Design the tube carrier of a microcentrifuge that runs at 15,000 rpm. Heights are from the foot of its hub, radii from the axis, in mm.
- Twelve capped tubes: body 10.8, rim 13 x 1.2, 40 long with the rim, about 3 g full. They slide in by hand, hang by their rims, and their tips must lie 60 from the axis, for 15,100 x g at full speed.
- A leak must stay in its own hole.
- Aluminium hub: 20 across, 18 high, knurled, with a groove 1.5 deep from 10 to 13. A nut 26.5 across sits on top.
- A lid centres in a cone 15° from the axis, 3 deep, 85.4 across at its mouth, at height 32.
- A closing disc is welded on below, to an edge between radii 62.1 and 65.3 at height -10.3, and to a face between radii 10 and 14 at height 1.
- The fixed bowl has radius 72.5; keep 4 clear.
- Washed with mild detergent. 3,000 a year.

Tilting the tubes 45° with their mouths at radius 32.5 puts the tips at 60 mm and leaves 3.8 mm between neighbouring rims. Each full tube then pulls about 350 N outward.

The rotor is injection moulded in PA6-GF30 round the hub, whose knurl and groove lock it on. A bare rim at 103 m/s sees 1,360 x 103² = 14 MPa, which leaves room for the tubes' load. A solid body would sink and warp, so everything is wall: cups 2.7 mm below and 2.3 at their sides (both 0.15 less at the mouth), skirt 3.2, web 3.5, and twelve ribs of about 3 mm that tie the cups to a collar round the hub.

The cups are closed below and each needs its own loose core. Their bore is 11.1 mm at the round bottom, with a 12.1 mm lead-in, and deep enough that the tube hangs on a flat pad round the mouth instead of standing on its tip. In a straight bore the nylon would grip each core over the whole 34 mm of its way out, so the bore widens by 0.25° a side, to 11.4 mm at the lead-in. Even if the nylon shrinks by 0.8%, or 0.09 mm across the bore, a core is free after about 10 mm. A tube can then lie 0.3 mm off centre at the mouth, where its rim still covers the lead-in all round. Outside, the rotor is a smooth cone with little to stir the air.

The model, in CadQuery:

```python
"""Rotor. Its axis is z, and the hub's foot lies at z = 80: take 80 off for the brief's heights."""

from math import cos, radians, sin, tan
import cadquery as cq

PLACES, TUBE_TILT, MOUTH_R, MOUTH_Z, BORE_D, BORE_L, SLEEVE = 12, 45, 32.5, 101.5, 11.1, 34, 2.7  # BORE_L: to the centre of the round bottom
LEAD_IN, PAD_D, PAD_H = 12.1, 13.4, 0.7  # a tube's rim rests on a flat pad
BORE_DRAFT = 0.25  # degrees a side: the bore widens from BORE_D at its round bottom, so that the loose core comes out
RIM_R = 45.5
RIM_Z = 112
LID_CONE = 15
LID_CONE_H = 3
HUB_Z = 80
HUB_H = 18
HUB_D = 20
RIM_BORE, WEB_T, COLLAR_R, ROTOR_RIB, RIB_Z = RIM_R - 3.6, 3.5, 14, 3, 82  # a rib ties each sleeve to the collar round the hub
COLLAR_Z, SKIRT_T = RIB_Z - 1, 3.2
LID_MOUTH = RIM_BORE + LID_CONE_H * tan(radians(LID_CONE))
NUT_Z = HUB_Z + HUB_H
TILT = radians(TUBE_TILT)
BORE = cq.Plane(origin=(MOUTH_R, 0, MOUTH_Z), xDir=(cos(TILT), 0, sin(TILT)), normal=(-sin(TILT), 0, cos(TILT)))


def rounded(points, rounds=()):
    """A polygon with some corners rounded; rounds: (corner's number, radius)."""
    outline = cq.Wire.makePolygon([cq.Vector(*p) for p in points], close=True)
    profile = cq.Sketch().face(outline)
    for k, radius in rounds:
        profile = profile.reset().vertices(cq.NearestToPointSelector(points[k])).fillet(radius)
    return profile.reset()


def turned(points, rounds=()):
    """A body of revolution about z from (r, z) corners; rounds: (corner's number, radius)."""
    return cq.Workplane("XZ").placeSketch(rounded(points, rounds)).revolve(360, (0, 0, 0), (0, 1, 0))


def all_places(body):
    """The body repeated about z, once for each tube."""
    shape = body.val()
    return cq.Workplane("XY").newObject(
        [shape.rotate(cq.Vector(0, 0, 0), cq.Vector(0, 0, 1), k * 360 / PLACES) for k in range(PLACES)]
    )


def on_bore(body):
    """The body moved from the origin to the mouth of the first bore."""
    return cq.Workplane(obj=body.val().moved(BORE.location))


def hub_profile():
    r = HUB_D / 2
    return [(r - 0.5, 0), (r, 0.5), (r, 10), (r - 1.5, 10), (r - 1.5, 13), (r, 13), (r, HUB_H)]


def tube_bore():
    """Tube 1.5 and tube 2 hole: a closed cup with its lead-in."""
    r, lead = BORE_D / 2, LEAD_IN / 2
    mouth = r + BORE_L * tan(radians(BORE_DRAFT))
    return (
        cq.Workplane("XZ")
        .moveTo(0, -BORE_L - r)
        .threePointArc((r * 0.5 ** 0.5, -BORE_L - r * 0.5 ** 0.5), (r, -BORE_L))
        .lineTo(mouth, mouth - lead)
        .lineTo(lead, 0)
        .lineTo(0, 0)
        .close()
        .revolve(360, (0, 0, 0), (0, 1, 0))
    )


def rotor_section():
    """The ball ends of the sleeves, and the (r, z) corners of the rotor's outside, from the skirt's edge to the hub."""
    ball, r = BORE.toWorldCoords((0, 0, -BORE_L)), BORE_D / 2 + SLEEVE
    flank = MOUTH_R + MOUTH_Z + (r + 0.2) * 2 ** 0.5  # r + z on the outer cone
    seat, edge = MOUTH_Z - MOUTH_R - PAD_H * 2 ** 0.5, ball.x + r + 0.4  # z - r on the tubes' seat
    outside = [(edge + 0.1, ball.z - r + 0.5), (edge, flank - edge), (RIM_R + 0.2, flank - RIM_R - 0.2), (RIM_R, RIM_Z), (LID_MOUTH, RIM_Z), (RIM_BORE, RIM_Z - LID_CONE_H),
               (RIM_BORE - 0.1, flank - RIM_R + 2.7), (38.9, flank - 39.9), (38.6, 38.6 + seat), (25, 25 + seat), (COLLAR_R + 0.2, 25 + seat), (COLLAR_R - 0.5, NUT_Z)]
    return ball, flank, seat, edge, outside


def make_rotor():  # balanced to G6.3 once its bottom is on
    ball, flank, seat, edge, outside = rotor_section()
    r, under, web = BORE_D / 2 + SLEEVE, flank - 3 * 2 ** 0.5, 25 + seat - WEB_T
    inside = [(HUB_D / 2, NUT_Z), *[(x, HUB_Z + z) for x, z in hub_profile()[5:1:-1]], (HUB_D / 2, COLLAR_Z), (COLLAR_R, COLLAR_Z), (COLLAR_R + 0.2, web), (29.8, web),
              ((under - seat) / 2 + 2.1, (under + seat) / 2 - 2.1), (edge - SKIRT_T, under - edge + SKIRT_T), (outside[0][0] - SKIRT_T, outside[0][1])]

    # its lower edge sweeps into the sleeve
    side = rounded(
        [(COLLAR_R - 1, RIB_Z), (37, RIB_Z), (51, RIB_Z - 10), (52, RIB_Z - 9), (35, web + 3), (COLLAR_R - 1, web + 3)],
        [(1, 28)],
    )
    top, depth = (ROTOR_RIB + 0.3) / 2, 23
    bottom = top - depth * tan(radians(0.6))
    draft = (
        cq.Workplane("YZ")
        .polyline([(-bottom, web + 4 - depth), (bottom, web + 4 - depth), (top, web + 4), (-top, web + 4)])
        .close()
        .extrude(ball.x)
    )
    spoke = cq.Workplane("XZ").placeSketch(side).extrude(ROTOR_RIB, both=True).intersect(draft)

    # round below and drawn up to the cone, so that the core comes out
    section = rounded(
        [(-r, 0.6 - r), (2 * r, 0.1 - r), (2 * r, r - 0.1), (-r, r - 0.6)],
        [(0, r - 0.8), (3, r - 0.8)],
    )
    envelope = turned(
        [(20, ball.z - r), (edge - 1, ball.z - r), (edge - 0.8, flank - edge - 1.4), (38.5, 36 + seat), (25, 23.5 + seat), (20, 23.5 + seat)],
        [(1, r - 0.7), (2, r - 3)],
    )
    sleeve = cq.Workplane(BORE).placeSketch(section).extrude(-BORE_L - r).intersect(envelope)

    pad = turned([(0, -1), (PAD_D / 2 + 1.1, -1), (PAD_D / 2, 0), (0, 0)])
    return (
        turned(outside + inside, [(1, r), (2, 3), (3, 1.2), (6, 0.8), (9, 3), (10, 2), (19, 2), (20, 4)])
        .union(all_places(sleeve))
        .union(all_places(spoke))
        .union(all_places(on_bore(pad)))
        .cut(all_places(on_bore(tube_bore())))
    )


result = make_rotor()
```
